The cap hides the nut and ribs of a mower's drive wheel and is the face the buyer sees. It goes on by hand and must come off with a screwdriver for service. Sun, water and grass all reach it.

Heights count outwards from the wheel's web, radii from the axle, in mm. The rim's inside is at radius 88.4. Five hooks, each 12° long, reach in to radius 87.6, with their undersides at 3.5. Ribs end at radius 84 and are 3.4 high; the shaft's end stands at 11.9. Nothing may pass 23.4.

A pale strip is welded on, 2.6 deep. Its outline is a circle of radius 82.5 with five fingers, 13 wide at the tip and 15 at the rim, reaching in to radius 44.5. It has ten 3 mm pegs: five at radius 38.25 on the fingers' lines and five at 79.9 halfway between. We need 80,000 a year.

ASA keeps its colour in the sun and springs enough for a snap fit, so the cap is one moulding with a 1.8 mm wall, which thins to 1.4 mm at the step round the strip and thickens to 2.5 mm at the barb.

The skirt stands on the web, outside the ribs. A barb runs all round it to radius 88.2 and springs 0.6 mm past the hooks. A full ring needs no lining up with them. A screwdriver that pushes the skirt inwards frees one hook at a time.

The face is a shallow dome of 352 mm radius. Inside the strip's outline, with 0.3 mm of play, it sinks by 2.6 mm, which makes the strip's seat and the dished centre in one step. Ten 3.1 mm holes take the pegs. The inside of the centre stays 7 mm clear of the shaft's end.

The mould parts at the barb, its widest line, so it needs no slides, and the wheel's rim hides the parting and the gate.

The part in build123d (millimetres):

```python
"""Wheel cap. z points outwards along the axle; the web's face, from which the brief counts heights, lies at z = 15.6."""

import math
from build123d import *

DRAFT = 0.75
WEB_Z = 12
WEB_T = 3.6
CAP_R, CAP_TOP, CAP_DOME, CAP_WALL, CAP_SEAT, CAP_DISH = 87.5, 39, 352, 1.8, WEB_Z + WEB_T, 2.6
CAP_BARB, BARB_LAND, BARB_RAMP, BARB_Z = 0.7, 2.1, 0.4, CAP_SEAT + 3.5  # the skirt springs past the hooks; pushed on by hand and levered off hook by hook
LOBES = 5
TRIM_R = 82.5
TRIM_W = 5.2
FINGER_TIP = 44.5
FINGER_R = 6.5
TRIM_TIP = 32
PEG_D = 3


def tan(degrees):
    return math.tan(math.radians(degrees))


def polar(r, degrees):
    return r * math.cos(math.radians(degrees)), r * math.sin(math.radians(degrees))


def post(d, root, tip, at=(0, 0), draft=DRAFT):
    """A boss, or the core pin of a hole, along z: d at its tip and drafted towards its root."""
    return Solid.make_cone(d / 2 + abs(tip - root) * tan(draft), d / 2, abs(tip - root), Plane((*at, root), x_dir=(1, 0, 0), z_dir=(0, 0, tip - root)))


def rod(d, z0, z1, at=(0, 0)):
    return Solid.make_cylinder(d / 2, abs(z1 - z0), Plane((*at, min(z0, z1))))


def turned(points):
    """A profile of corners (r, z), revolved about z."""
    return Solid.revolve(Face(Wire.make_polygon([(r, 0, z) for r, z in points])), 360, Axis.Z)


def lobes(radius, tip, tip_r, corner):
    """The five-lobed outline: a circle with five fingers reaching in to tip."""
    with BuildSketch() as outline:
        Circle(radius)
        with PolarLocations(0, LOBES):
            with Locations((tip + tip_r, 0)):
                Circle(tip_r, mode=Mode.SUBTRACT)
                Polygon(*(polar(tip_r, 92),), polar(tip_r, -92), (60, -tip_r - 2.1), (60, tip_r + 2.1), align=None, mode=Mode.SUBTRACT)
        fillet([v for v in outline.vertices() if abs(math.hypot(v.X, v.Y) - radius) < 0.01], corner)
    return Solid.extrude(outline.face(), (0, 0, 2 * CAP_TOP))


def dome(drop):
    """All that lies more than drop under the cap's face."""
    with BuildPart() as solid:
        with BuildSketch(Plane.XZ):
            with Locations((0, CAP_TOP - drop - CAP_DOME)):
                Circle(CAP_DOME)
            Rectangle(CAP_R + 8, 2 * CAP_TOP, align=(Align.MIN, Align.MIN), mode=Mode.INTERSECT)
        revolve(axis=Axis.Z)
    return solid.solid()


def trim_outline(grow=0.0):
    return lobes(TRIM_R + grow, FINGER_TIP + grow, FINGER_R - grow, 6 + grow)


def cap_body(wall):
    """The cap's face with its sunken middle; with wall, the room behind it."""
    return dome(wall).cut(trim_outline(0.3 + wall * 0.8).cut(dome(CAP_DISH + wall)))


def pegs():
    return [polar(r, a + k * 360 / LOBES) for k in range(LOBES) for r, a in (((TRIM_TIP + FINGER_TIP) / 2, 0), (TRIM_R - TRIM_W / 2, 180 / LOBES))]


inside = CAP_R - CAP_WALL
with BuildPart() as cap:
    add(turned([(0, CAP_SEAT), (CAP_R - 0.2, CAP_SEAT), (CAP_R + CAP_BARB, BARB_Z - BARB_LAND), (CAP_R + CAP_BARB, BARB_Z - BARB_RAMP), (CAP_R, BARB_Z), (CAP_R - 0.3, CAP_TOP + 1), (0, CAP_TOP + 1)]))
    add(cap_body(0), mode=Mode.INTERSECT)
    add(cap_body(CAP_WALL) & post(2 * inside - 0.6, CAP_SEAT - 1, CAP_TOP + 1), mode=Mode.SUBTRACT)
    add([rod(PEG_D + 0.1, CAP_SEAT, CAP_TOP, p) for p in pegs()], mode=Mode.SUBTRACT)

result = cap.part
```
